- Carries the dust filter of a floor sweeper inside a steel box. Dusty air comes up from below, and the filter's dust falls back on to a chute that starts under the front edge.
- Datum: the filter's centre, seen from above.
- Box walls, 3 mm steel: inner faces 282 to the left and right, 176 ahead and 181 behind. No air may pass between them and this part.
- Filter: 500 wide, 350 deep, 4.5 kg. A foam seal 20 wide runs along its rim and is pressed from 12 to 8 thick.
- Two posts of 16 diameter stand on this part, 259 to the left and right. The clamp that presses the filter down pulls on them.
- A 40 W shaker works on the filter.
- 60 a year.

The part has to be an airtight floor with as large an opening as the seal allows. I make it a flat plate, 564 × 357 mm, that fills the box from wall to wall and is welded in. It is laser-cut from 3 mm S235, as thick as the walls, so every seam joins equal sheets.

The window is 460 × 310 mm with 10 mm corners. That leaves just the 20 mm under the filter's rim that the foam needs, and no ledge inside it where dust could lie.

The clamp pulls up on the posts and pushes down on the filter, whose frame spreads the push round the whole rim; more than half of it lands along the front and rear, away from the posts. Each post stands 1 mm outside the filter and 15 mm from a welded edge, and no foam lies more than 52 mm from one, so every force reaches a wall through a short strip of plate. It needs no folded stiffener. The front rim is the narrowest, at 21 mm.

The model, in FreeCAD:

```python
"""Filter shelf.

x points to the left, y to the rear and z up. The filter's centre lies at x = 0, y = 978, and the plate's upper face at z = 562.
"""

import FreeCAD as App
import Part
from FreeCAD import Vector

BOX_X = 285
BOX_T = 3
DIVIDER_Y = 790
BOX_END = 1165
BOX_IN = BOX_X - BOX_T
SHELF_Z = 562
FILTER = (500, 350, 125)
FILTER_Y = 978


def block(xs, ys, zs, radius=0):
    """A block between these bounds, its edges along z rounded."""
    shape = Part.makeBox(xs[1] - xs[0], ys[1] - ys[0], zs[1] - zs[0], Vector(xs[0], ys[0], zs[0]))
    if radius:
        shape = shape.makeFillet(radius, [e for e in shape.Edges if e.BoundBox.ZLength > 1])
    return shape


plate = block((-BOX_IN, BOX_IN), (DIVIDER_Y + 12, BOX_END - 6), (SHELF_Z - BOX_T, SHELF_Z))
opening = block((20 - FILTER[0] / 2, FILTER[0] / 2 - 20), (FILTER_Y - FILTER[1] / 2 + 20, FILTER_Y + FILTER[1] / 2 - 20), (0, SHELF_Z), 10)

result = plate.cut(opening)
Part.show(result)
```
